Beside the yoke of a slotted cylinder's table, this part pushes the seal belt down out of the slot and lifts the dust band. x is from the table's middle, heights from the base.
- Yoke ends at x = 18. Table ends at 50, underside at 40.
- A window 13.6 mm wide, with 5.5 mm corner radii at the yoke, goes up through the table's 2.5 mm floor into an open channel of the same width.
- A recess 7 mm long and 1.5 deep, centred at x = 27.5, has M2 tapped holes 8.8 mm either side of the centreline. Bearing strips start at 12.15.
- Barrel top at 39; slot throat 6 mm wide.
- Belt: core 3.2 mm wide, its top at 30.1 to x = 19.4, then rising 12°, bend 31.9 mm (35 at the belt's underside).
- Band: 13 mm wide, underside at 43 to x = 23.9, then falling 11°, bend 40 mm.
- Both slide past at up to 1,000 mm/s; no air pressure here.
- 4,000 a year.

Both bands rub along this part, so it is acetal, and its two curved ramps make it a moulding.

It works as a plough. A blade 3 mm wide goes down through the throat and runs on the belt's core only, leaving the sealing lips untouched. Its keel is set out at 30.4, 0.3 mm above the belt's lowest run, and rises at 12° with a 35 mm bend. The blade starts within that bend, so its lowest point is at 30.5; the gap to the belt is 0.3 mm there and 0.23 mm on the ramp. The back is 13 mm wide, crests at 42.95 and falls at 11° with the 40 mm bend, so the band is supported across almost its full width.

The back's corners are rounded 5.5 mm to fit the window. Everything starts just clear of the yoke and ends at x = 35.

Two ears, 2 mm thick and 23.6 mm across, fit between the bearing strips. The M2 heads sink into them, and their underside stays 0.5 mm above the barrel. Back and blade have 1° of draft from the parting between them; the ears' rims and screw holes, only 2 mm deep, are drawn straight.

CAD program (CadQuery, mm):

```python
"""Separator. A plough: its blade runs on the belt's core and peels it out of the slot, its back lifts the dust band. Its ears are screwed to the table."""

from math import radians, tan
import cadquery as cq

AXIS_Z = 21.5
PLAY = 0.05  # between machined faces
LOOSE = 0.2  # a side, between extruded or moulded faces
LEAD_IN = 0.4
M2_CLEAR = 2.2
BARREL_TOP_Z = 39
BELT_TOP = 15.6
BELT_FLAT, BELT_RADIUS, BELT_ANGLE, BELT_DIP = 16, 35, 12, 7
BAND_WIDTH = 13
BAND_FLAT, BAND_RADIUS, BAND_ANGLE, BAND_LIFT = 20, 40, 11, 4
TABLE_BOTTOM_Z = 40
YOKE_LENGTH = 36
WINDOW_RADIUS = 5.5
EAR_X, EAR_WIDTH, EAR_SPAN, EAR_HEIGHT, EAR_THICKNESS = 27.5, 7, 23.6, 1.5, 2  # the separators' ears
EAR_SCREW_Y = 8.8
M2_HEAD_D = 4.48
SEPARATOR_END, BLADE_WIDTH, BLADE_PLAY, DRAFT = 35, 3, 0.3, 1
SHEET_RADIUS = 1
RAMP_X = BELT_FLAT + BELT_RADIUS * tan(radians(BELT_ANGLE / 2))
SIDES = (-1, 1)

start = YOKE_LENGTH / 2 + LOOSE
crest_x, crest_z = BAND_FLAT + BAND_RADIUS * tan(radians(BAND_ANGLE / 2)), BARREL_TOP_Z + BAND_LIFT - PLAY
keel_z, sole = AXIS_Z + BELT_TOP - BELT_DIP + BLADE_PLAY, TABLE_BOTTOM_Z + EAR_HEIGHT - EAR_THICKNESS

back = (
    cq.Workplane("XY", origin=((start + SEPARATOR_END) / 2, 0, TABLE_BOTTOM_Z))
    .placeSketch(cq.Sketch().rect(SEPARATOR_END - start, BAND_WIDTH).vertices("<X").fillet(WINDOW_RADIUS))
    .extrude(BAND_LIFT, taper=DRAFT)
)
# the blade hangs down from the table's underside
blade = (
    cq.Workplane("YX", origin=((start + LEAD_IN + SEPARATOR_END) / 2, 0, TABLE_BOTTOM_Z))
    .rect(BLADE_WIDTH, SEPARATOR_END - start - LEAD_IN)
    .extrude(TABLE_BOTTOM_Z - AXIS_Z, taper=DRAFT)
)

tip = SEPARATOR_END + 1
ramps = (
    cq.Workplane("XZ")
    .polyline([(0, keel_z), (RAMP_X, keel_z), (tip, keel_z + (tip - RAMP_X) * tan(radians(BELT_ANGLE))),
               (tip, crest_z - (tip - crest_x) * tan(radians(BAND_ANGLE))), (crest_x, crest_z), (0, crest_z)])
    .close()
    .extrude(BAND_WIDTH, both=True)
    .edges("|Y").edges(cq.selectors.NearestToPointSelector((crest_x, 0, crest_z))).fillet(BAND_RADIUS)
    .edges("|Y").edges(cq.selectors.NearestToPointSelector((RAMP_X, 0, keel_z))).fillet(BELT_RADIUS)
)

ears = (
    cq.Workplane("XY", origin=(EAR_X, 0, sole))
    .box(EAR_WIDTH - LOOSE, EAR_SPAN, EAR_THICKNESS, centered=(True, True, False))
    .edges("|Z").fillet(SHEET_RADIUS)
)

separator = (
    back.union(blade)
    .intersect(ramps)
    .union(ears)
    .copyWorkplane(cq.Workplane("YX", origin=(EAR_X, 0, sole)))
    .pushPoints([(s * EAR_SCREW_Y, 0) for s in SIDES])
    .cskHole(M2_CLEAR, M2_HEAD_D, 90, depth=EAR_THICKNESS)
)

result = separator
```
